The centre of a mopping robot's top, seen by the user and leaned on with 100 N, lies in a cover's seat of 77.2 mm radius at 50 mm above the floor, with 2.6 mm holes at 74.2 mm radius left, right and front; a trim ring of 72.4 mm inner radius closes over it at 52 mm, and a support ring of 16 mm radius stands under the centre at 55.45 mm. At 51.5 mm ahead of centre it takes a button bezel, 22.8 mm deep and 24.5 to 33.5 mm wide, seated at 55.6 mm and sloping 3.4° to the front, with 7 mm wide hooks 13 mm either side that catch 8.1 mm below that seat. The loose button has an 8.2 mm collar reaching 3 mm below the seat and must not fall out when the top is off, while a 3.5 mm switch stem comes up through the middle; 100,000 a year are needed.

A hand's 100 N has to reach the support ring without cracking a visible skin. A 2 mm ABS wall does that at the centre: spread inside the ring, the load gives about 1.26 × 100/(π × 2²) = 10 MPa.

The panel is moulded with a slight crown, 3 mm over 143.6 mm. Its flange, 76.6 mm in radius and 2 mm thick, lies under the trim ring, so no screw shows. Three pegs fix its angle.

The bezel sits in a shallow sloping recess, and two ribs below give its hooks an edge to catch. Under the opening hangs a strap 12 mm wide with a 1.2 mm floor, 4 mm below the bezel's seat. It catches the loose button, yet lies 1 mm below its collar at rest. A 6.4 mm hole lets the switch stem through. The mould forms the strap through the opening itself, which saves a slide. A crease and a finger scoop, each 0.5 mm deep, cross the crown.

The model, in build123d:

```python
"""Top panel."""

import math
from build123d import *

WALL = 2
RIB = 1.2
DRAFT, RIB_DRAFT = 1, 0.6
GAP = 0.6  # round the large mouldings, a side
LEAD = 0.3  # lead-in chamfers
SEAT_Z = 52
LEDGE_Z = 50
RING_IN = 72.4
PANEL_R, PANEL_Z, CROWN_Z, FLANGE_R = RING_IN - GAP, 54.6, 57.6, 76.6
DOME_R = (PANEL_R**2 + (CROWN_Z - PANEL_Z) ** 2) / (2 * (CROWN_Z - PANEL_Z))
CREASE_Y, CREASE_R, CREASE_W, CREASE_DEPTH = -31, 440, 0.8, 0.5
SCOOP_Y, SCOOP_L, SCOOP_R, SCOOP_DEPTH = -26.4, 100, 8, 0.5
PEG_D, PEG_R, PEG_ANGLES = 2.4, 74.2, (0, 180, 270)  # clock the panel
HOOK_W = 7
LATCH_PLAY = 0.15
BUTTON_Y = -51.5
BEZEL = (24.5, 33.5, 12.5, -10.3, 6.5)
BUTTON_BOW = 150  # radius of their front edges
BUTTON_HOLE, BEZEL_HOOK_X = (19.5, 26.5, 9.5, -8.5, 3.2), 13
BEZEL_Z = 55.6
BEZEL_CATCH_Z = 47.5
BUTTON_TILT = math.degrees(math.asin(-BUTTON_Y / DOME_R))
STIRRUP_Z = -4
STIRRUP_W = 12
STEM_WAY = 6.4
BUTTON_PLANE = Plane.XY.rotated((BUTTON_TILT, 0, 0))
BEZEL_HOOKS = [Rot(0, 0, angle) * Pos(BEZEL_HOOK_X, 0) for angle in (0, 180)]
PEGS = [Rot(0, 0, angle) * Pos(PEG_R, 0) for angle in PEG_ANGLES]
ON_BOTTOM = (Align.CENTER, Align.CENTER, Align.MIN)
CUT = Mode.SUBTRACT


def lean(height, angle=DRAFT):
    """How far a drafted wall leans over that height."""
    return abs(height) * math.tan(math.radians(angle))


def turned(*points, rounds=()):
    """A body of revolution through (radius, height) points; rounds: (point's number, radius)."""
    with BuildPart() as body:
        with BuildSketch(Plane.XZ) as section:
            Polygon(*points, align=None)
            for k, radius in rounds:
                fillet(section.vertices().sort_by_distance((*points[k], 0))[0], radius)
        revolve(axis=Axis.Z)
    return body.part


def post(d, root, tip, angle=RIB_DRAFT):
    """A drafted round post, d across at its tip."""
    return turned((0, root), (d / 2 + lean(tip - root, angle), root), (d / 2, tip), (0, tip))


def bore(d, mouth, floor, lead=LEAD):
    """A cored hole with a lead-in at its mouth."""
    return turned((0, mouth), (d / 2 + lead, mouth), (d / 2, mouth + math.copysign(lead, floor - mouth)), (d / 2, floor), (0, floor))


def block(length, width, root, tip, corner=0, angle=RIB_DRAFT):
    """A drafted block or rib, length x width at its root."""
    with BuildPart() as body:
        with BuildSketch(Plane.XY.offset(root)):
            RectangleRounded(length, width, corner) if corner else Rectangle(length, width)
        extrude(amount=abs(tip - root), dir=(0, 0, math.copysign(1, tip - root)), taper=angle)
    return body.part


def trapezoid(outline, grow=0):
    """The button's rounded outline, grown all round."""
    back, front, y_back, y_front, corner = outline
    side = grow / math.cos(math.atan((front - back) / 2 / (y_back - y_front)))
    slant = grow * (front - back) / 2 / (y_back - y_front)
    with BuildSketch() as sketch:
        x_back, x_front = back / 2 + side - slant, front / 2 + side + slant
        y_corner = y_front - grow + x_front**2 / (2 * BUTTON_BOW)
        with BuildLine():
            ThreePointArc((-x_front, y_corner), (0, y_front - grow), (x_front, y_corner))
            Polyline((x_front, y_corner), (x_back, y_back + grow), (-x_back, y_back + grow), (-x_front, y_corner))
        make_face()
        fillet(sketch.vertices(), max(corner + grow, 0.5))
    return sketch.sketch


def tilted(outline, low, high, grow=0):
    """An upright prism between two planes that slope as the panel does at the button."""
    with BuildPart() as body:
        extrude(trapezoid(outline, grow), amount=10, both=True)
        split(bisect_by=BUTTON_PLANE.offset(low), keep=Keep.TOP)
        split(bisect_by=BUTTON_PLANE.offset(high), keep=Keep.BOTTOM)
    return body.part


def dome(drop=0, radius=PANEL_R + 1):
    """All that lies under the panel's crown, lowered by drop."""
    height = lambda r: CROWN_Z - drop - DOME_R + math.sqrt(DOME_R**2 - r**2)
    with BuildPart() as body:
        with BuildSketch(Plane.XZ):
            with BuildLine():
                ThreePointArc(*((r, height(r)) for r in (0, radius / 2, radius)))
                Polyline((radius, height(radius)), (radius, LEDGE_Z), (0, LEDGE_Z), (0, height(0)))
            make_face()
        revolve(axis=Axis.Z)
    return body.part


def button_opening(floor, grow=0):
    """The room over that height inside the panel's opening."""
    with BuildPart() as room:
        extrude(Pos(0, 0, floor) * trapezoid(BUTTON_HOLE, grow), amount=8, dir=(0, 0, 1))
    return room.part


def stirrup():
    """The pad under the panel, which the button's opening hollows out."""
    with BuildPart() as pad:
        add(tilted(BUTTON_HOLE, -8, -1, grow=RIB))
        with Locations((0, 0, STIRRUP_Z - RIB)):
            Box(STIRRUP_W, 40, 10, align=ON_BOTTOM, mode=Mode.INTERSECT)
        add(bore(STEM_WAY, STIRRUP_Z - RIB, STIRRUP_Z), mode=CUT)
    return pad.part


with BuildPart() as panel:
    add(dome(radius=PANEL_R))
    add(turned((0, LEDGE_Z), (FLANGE_R, LEDGE_Z), (FLANGE_R, SEAT_Z), (0, SEAT_Z)))
    add(dome(WALL, PANEL_R - WALL), mode=CUT)
    # crease and finger scoop
    with BuildSketch(Plane.XY.offset(SEAT_Z + 1)):
        with Locations((0, CREASE_Y - CREASE_R)):
            Circle(CREASE_R + CREASE_W / 2)
            Circle(CREASE_R - CREASE_W / 2, mode=CUT)
        Rectangle(2 * PANEL_R, 2 * PANEL_R, mode=Mode.INTERSECT)
    add(extrude(amount=10, mode=Mode.PRIVATE) - dome(CREASE_DEPTH, FLANGE_R + 10), mode=CUT)
    # the scoop follows the crease, and rises out of the crown at its ends
    middle = Vector(0, SCOOP_Y, CROWN_Z - SCOOP_Y**2 / (2 * DOME_R) + SCOOP_R - SCOOP_DEPTH)
    back = SCOOP_L**2 / (8 * CREASE_R)
    end = Vector(SCOOP_L / 2, SCOOP_Y - back, CROWN_Z - ((SCOOP_L / 2) ** 2 + (SCOOP_Y - back) ** 2) / (2 * DOME_R) + SCOOP_R + 0.1)
    with BuildLine() as path:
        ThreePointArc((-end.X, end.Y, end.Z), middle, end)
    with BuildSketch(Plane(path.line @ 0, z_dir=path.line % 0)):
        Circle(SCOOP_R)
    sweep(mode=CUT)
    # seat, opening and catches for the bezel, and the stirrup under the cap
    with Locations((0, BUTTON_Y, BEZEL_Z)):
        add(stirrup())
        add(tilted(BEZEL, 0, 3, grow=0.1), mode=CUT)
        add(button_opening(STIRRUP_Z), mode=CUT)
        Box(2 * BEZEL_HOOK_X + 0.2, HOOK_W + 1, 8, mode=CUT)
    with Locations((0, BUTTON_Y)):
        with Locations(*[place * Pos(0.1 + RIB / 2, 0) for place in BEZEL_HOOKS]):
            add(block(RIB, HOOK_W, BEZEL_Z - 1, BEZEL_CATCH_Z + LATCH_PLAY))
    with Locations(*PEGS):
        add(post(PEG_D - 0.2, LEDGE_Z, LEDGE_Z - 3, angle=1.9))

result = panel.part
```
